The bend axis of a robot's wrist is driven by a wheel of 84 teeth, module 1.5, that sits on its reducer. We need the gear that drives this wheel at one and a half times the wheel's speed, from a parallel shaft 105 mm away. Measured from the outer face of that shaft's ball bearing (12 x 32 x 10 mm), the wheel's teeth lie from 16 to 26 mm out, because the reducer fills the space below them.

The shaft is 12 mm, ground to k5 (12.001 to 12.009 mm), and ends at 25.5 mm with an M4 thread. It can take a 4 mm square key of any length that fits. Peak torque is 16 N m, in both directions, in grease. The pocket's radius is 45 mm, and a cover lies 31 mm from the bearing. Yearly need: 400.

With 56 teeth the ratio to the wheel is 1.5 and the centre distance comes out at 105 mm. The tips reach 43.5 mm radius, inside the pocket.

Torque on a thin shaft makes the key the critical place. At 16 N m it carries 2,670 N on a flank only 1.5 mm high. A 14 mm key with round ends has 10 mm of straight flank and would see about 178 MPa. The wheel's position helps here: the teeth must stand 16 mm out anyway, so I fill that distance with a solid hub, 24 mm across. It makes the bore 26 mm long, room for a 22 mm key, and the pressure falls to 99 MPa.

The teeth are 10 mm wide like the wheel's and bend with about 60 MPa. They are hobbed in 42CrMo4, induction hardened and ground for wear. The bore is 12 G6 (12.006 to 12.017 mm), drawn at 12.01 mm. A press fit at 11.99 mm would be 0.011 to 0.019 mm smaller than the shaft, which gives about 80 to 140 MPa in the joint and, with friction of 0.1, takes 7 to 12 kN to press on. The M4 screw in the shaft's end pulls only about 4 kN, so the gear would stick partway. With G6 the fit lies between 0.016 mm of play and 0.003 mm of interference, which takes under 2 kN; the screw draws the gear home and clamps it, and the key carries the torque as reckoned above.

The part in build123d (millimetres):

```python
"""Bend pinion."""

import math
from collections import namedtuple
from build123d import *

LEAD_IN = 0.5
FIT = 0.01  # how far the gear's bore is drawn over the shaft's 12 mm: G6, so that the end screw can draw the gear on
PITCH = {3: 0.5, 4: 0.7, 5: 0.8, 6: 1, 8: 1.25, 10: 1.5, 12: 1.75, 16: 2, 20: 2.5}
TAP_DRILL = {3: 2.5, 4: 3.3, 5: 4.2, 6: 5, 8: 6.8, 10: 8.5, 12: 10.2, 16: 14, 20: 17.5}
KEYS = {12: (4, 4, 2.5), 19: (6, 6, 3.5), 25: (6, 4, 2.5), 35: (10, 8, 5), 38: (8, 5, 3)}  # DIN 6885 by shaft: width, height, depth of seat


def level(z):
    return Pos(0, 0, z)


def polar(r, angle):
    return r * math.cos(math.radians(angle)), r * math.sin(math.radians(angle))


def tap_drill(holes):
    return TAP_DRILL[holes.d] if holes.pitch == PITCH[holes.d] else holes.d - holes.pitch


def drill_depth(holes):
    """How deep the drill's full diameter goes."""
    if holes.kind == "tap":
        return holes.depth + (2.5 if holes.through else 3) * holes.pitch
    return holes.depth + (1 if holes.through else 1.5 if holes.kind == "ream" else 0)


def bore(*features):
    """Cuts holes into the part that is being built."""
    for holes in features:
        r, deep = holes.d / 2, drill_depth(holes)
        if holes.kind == "tap" and not holes.through:
            wall = [(r, 0), (r, -holes.depth), (tap_drill(holes) / 2, -holes.depth), (tap_drill(holes) / 2, -deep)]
        elif holes.sunk:
            wall = [(holes.sink / 2, 2), (holes.sink / 2, -holes.sunk), (r, -holes.sunk), (r, -deep)]
        elif holes.kind in ("seat", "ream"):
            wall = [(r + LEAD_IN, 0), (r, -LEAD_IN), (r, -deep)]
        elif holes.kind == "edge":
            wall = [(r + deep, 0), (r, -deep)]
        else:
            wall = [(r, 0), (r, -deep)]
        if holes.sink and not holes.sunk:
            wall[:1] = [(holes.sink / 2, 0), (r, r - holes.sink / 2)]
        tool = revolved([(0, wall[0][1]), *wall, (0, -deep)])
        with Locations(*holes.places):
            add(tool, mode=Mode.SUBTRACT)


def revolved(profile):
    """A solid of revolution about z, from (radius, z) corners."""
    with BuildPart() as part:
        with BuildSketch(Plane.XZ):
            Polygon(*profile, align=None)
        revolve(axis=Axis.Z)
    return part.part


def stepped(outside, inside=(), start=0, chamfer=LEAD_IN):
    """The half section of a turned piece, from (diameter, z where it ends) steps, with its outer corners chamfered."""
    def run(steps):
        starts = [start, *(z for _, z in steps)]
        return [p for (d, z), z0 in zip(steps, starts) for p in ((d / 2, z0), (d / 2, z))]
    points = run(outside) + run(inside or [(0, outside[-1][1])])[::-1]
    profile = []
    for a, b, c in zip(points[-1:] + points, points, points[1:] + points[:1]):
        before, after = math.dist(a, b), math.dist(b, c)
        convex = (b[0] - a[0]) * (c[1] - b[1]) > (b[1] - a[1]) * (c[0] - b[0])
        if convex and b[0] > 0 and min(before, after) > 2.2 * chamfer > 0:
            profile += [tuple(q + (p - q) * chamfer / far for p, q in zip(end, b)) for end, far in ((a, before), (c, after))]
        else:
            profile.append(b)
    return profile


def block(x0, x1, y0, y1, z0, z1):
    return Solid.make_box(x1 - x0, y1 - y0, z1 - z0, Plane((x0, y0, z0)))


def turned(profile, *features):
    with BuildPart() as part:
        with BuildSketch(Plane.XZ):
            Polygon(*profile, align=None)
        revolve(axis=Axis.Z)
        bore(*features)
    return part.part


def keyway_top(shaft):
    return shaft / 2 + KEYS[shaft][1] - KEYS[shaft][2] + 0.2


def keyway(shaft, start, end):
    return block(0, keyway_top(shaft), -KEYS[shaft][0] / 2, KEYS[shaft][0] / 2, start, end)


BACKLASH = 0.12
Gear = namedtuple("Gear", "module teeth start end shaft profile groove", defaults=(None,))  # groove: its circlip, and the z at which it starts


def half_tooth(module, teeth, r):
    """Half the angle that a 20 degree involute tooth takes up at radius r."""
    pressure, pitch = math.radians(20), module * teeth / 2
    here = math.acos(min(pitch * math.cos(pressure) / r, 1))
    return (math.pi * module - BACKLASH) / (4 * pitch) + math.tan(pressure) - pressure - math.tan(here) + here


def tip_diameter(module, teeth):
    return module * (teeth + 2)


def sleeve(inside, outside, length, chamfer=0.3):
    return turned(stepped([(outside, length)], [(inside, length)], chamfer=chamfer))


Shaft = namedtuple("Shaft", "d stock wall start end keys")  # keys: (middle, length)
CROSS_SHAFT = Shaft(12, 12.7, 0, 20, 111.5, [(31, 14), (103.5, 14)])
WRIST_FACE = 10
BEND_GEAR_HIGH = 26
WRIST_HUB = 24
WRIST_TEETH = (56, 84)


def wrist_gear(teeth, high, shaft, hub, inside):
    return Gear(1.5, teeth, high - WRIST_FACE, high, shaft, stepped([(hub, high - WRIST_FACE), (tip_diameter(1.5, teeth), high)], [(inside, high)]))


BEND_PINION = wrist_gear(WRIST_TEETH[0], BEND_GEAR_HIGH, CROSS_SHAFT.d, WRIST_HUB, CROSS_SHAFT.d + FIT)
gear = BEND_PINION

pitch = gear.module * gear.teeth / 2
radii = (pitch - 1.25 * gear.module, pitch, pitch + gear.module + 0.3)
gaps = []
for k in range(gear.teeth):
    left, right = ([polar(r, 360 * (k + n) / gear.teeth + (1 - 2 * n) * math.degrees(half_tooth(gear.module, gear.teeth, r))) for r in radii] for n in (0, 1))
    gaps.append(Face(Wire([Edge.make_three_point_arc(*left), Edge.make_line(left[2], right[2]), Edge.make_three_point_arc(*right[::-1]), Edge.make_line(right[0], left[0])])))
with BuildPart() as part:
    add(revolved(gear.profile))
    extrude([Pos(0, 0, gear.start - 0.5) * gap for gap in gaps], amount=gear.end - gear.start + 1, dir=(0, 0, 1), mode=Mode.SUBTRACT)
    add(keyway(gear.shaft, -100, 100), mode=Mode.SUBTRACT)
    if gear.groove:
        clip, start = gear.groove
        add(level(start) * sleeve(clip.groove, clip.shaft + 2, clip.wide, 0), mode=Mode.SUBTRACT)

result = part.part
```
